- Carries a coil round the front end of one stator tooth, and supports a ring-shaped circuit board above it.
- Datum: motor axis, x along the tooth, z = 0 on the tooth's end face.
- Steel: tooth 4.2 mm wide from x = 25.8 to the yoke at x = 32. Two 1.0 mm holes at x = 26.8 and 31.2.
- Film liners on both tooth sides stand 0.7 mm past the end face, within 0.27 mm of shoe and yoke. Allow 0.2 mm more for stack length.
- Coil: x = 26.07 to 31.73, four layers of enamelled wire, 2.2 mm high in all.
- Board: underside at z = 4.6, outer edge at 32.5 mm radius.
- The yoke's end must be covered, but not beyond 67 mm diameter. The next tooth is 20° away.
- Class F heat, then potting in epoxy.
- 108,000 a year.

PPS with 40% glass stands class F heat, and it fills the 0.8 mm walls that this crowded end allows. At 108,000 a year a mould pays.

A saddle as wide as the tooth, 1.2 mm high with 0.3 mm edge radii, carries the wire between two flanges 6 mm wide. The inner flange is 1.2 + 2.2 = 3.4 mm high, level with the full coil. The outer one goes on to 4.6 mm, where the board rests on it. Both have 0.5° of draft.

Rebates 0.9 mm high at the flanges' feet take the film, with 0.2 mm to spare for a long or short stack. A rim 0.8 mm thick covers the yoke out to 66.2 mm diameter and keeps 0.2 mm from its neighbour.

Two studs of 1.06 mm press into the 1.0 mm holes and hold the part while it is wound. They are 1.6 mm long, with a 0.3 mm lead.

The model, in CadQuery:

```python
"""Front insulator."""

import math
import cadquery as cq

TEETH = 18
TOOTH_PITCH = 360 / TEETH
TOOTH_W = 4.2
SHOE_X, YOKE_X = 25.8, 32           # the tooth's neck, from shoe to yoke
TOOTH_PEG_X = 29
STUD_PITCH = 4.4
STUDS = [(TOOTH_PEG_X + side * STUD_PITCH / 2, 0) for side in (-1, 1)]
LINER, LINER_PLAY = 0.25, 0.02      # the film, and its adhesive
REBATE_H = 0.9
COIL_IN, COIL_OUT = SHOE_X + LINER_PLAY + LINER, YOKE_X - LINER_PLAY - LINER
WALL, WALL_DRAFT = 0.8, 0.5         # insulators
SADDLE_H, SADDLE_R = 1.2, 0.3
FLANGE_H, FLANGE_W = 3.4, 6
STUD_D, STUD_H, STUD_LEAD = 1.06, 1.6, 0.3  # pressed into the stack
RIM_D, RIM_EDGE, RIM_GAP = 66.2, 0.2, 0.2  # the rim over the yoke: its diameter, top chamfer and gap to the next one
FRONT_H = 4.6


def polar(radius, angle):
    return radius * math.cos(math.radians(angle)), radius * math.sin(math.radians(angle))


def beside(x, pitch, inset):
    """y at which a line across at x comes within inset of the radius that lies half a pitch on."""
    half = math.radians(pitch / 2)
    return x * math.tan(half) - inset / math.cos(half)


def slot_edge(x, inset=0.0):
    return beside(x, TOOTH_PITCH, inset)


def rebates():
    """The room of the liners' cuffs on both sides of an insulator."""
    return (
        cq.Workplane("XY")
        .pushPoints([((SHOE_X + YOKE_X) / 2, side * (TOOTH_W + FLANGE_W) / 2) for side in (1, -1)])
        .box(YOKE_X - SHOE_X, FLANGE_W, REBATE_H, centered=(True, True, False))
    )


def bobbin_end(yoke_flange_h):
    """A saddle as wide as the tooth, between two flanges; z = 0 lies on the end of a tooth."""
    end = (
        cq.Workplane("XY", origin=(COIL_IN - WALL / 2, 0, 0))
        .box(COIL_OUT - COIL_IN + WALL, TOOTH_W, SADDLE_H, centered=(False, True, False))
        .edges("|X and >Z")
        .fillet(SADDLE_R)
    )
    for x, height in ((COIL_IN - WALL / 2, FLANGE_H), (COIL_OUT + WALL / 2, yoke_flange_h)):
        flange = cq.Workplane("XY").center(x, 0).rect(WALL, FLANGE_W).extrude(height, taper=WALL_DRAFT)
        end = end.union(flange)
    return end


def front_bobbin_end():
    """Its outer flange carries the board, and a rim at its foot covers the yoke."""
    corner = slot_edge(YOKE_X, RIM_GAP / 2)
    x, y = polar(RIM_D / 2, TOOTH_PITCH / 2 - math.degrees(RIM_GAP / RIM_D))
    return (
        cq.Workplane("XY")
        .moveTo(x, y)
        .lineTo(YOKE_X, corner)
        .lineTo(YOKE_X, -corner)
        .lineTo(x, -y)
        .threePointArc((RIM_D / 2, 0), (x, y))
        .close()
        .extrude(WALL)
        .faces(">Z")
        .edges("%CIRCLE")
        .chamfer(RIM_EDGE)
        .union(bobbin_end(FRONT_H))
    )


end = front_bobbin_end()

cuffs = rebates()
studs = cq.Workplane("XY").pushPoints(STUDS).circle(STUD_D / 2).extrude(-STUD_H)
whole = end.cut(cuffs).union(studs).faces("<Z").edges().chamfer(STUD_LEAD)

result = whole
```
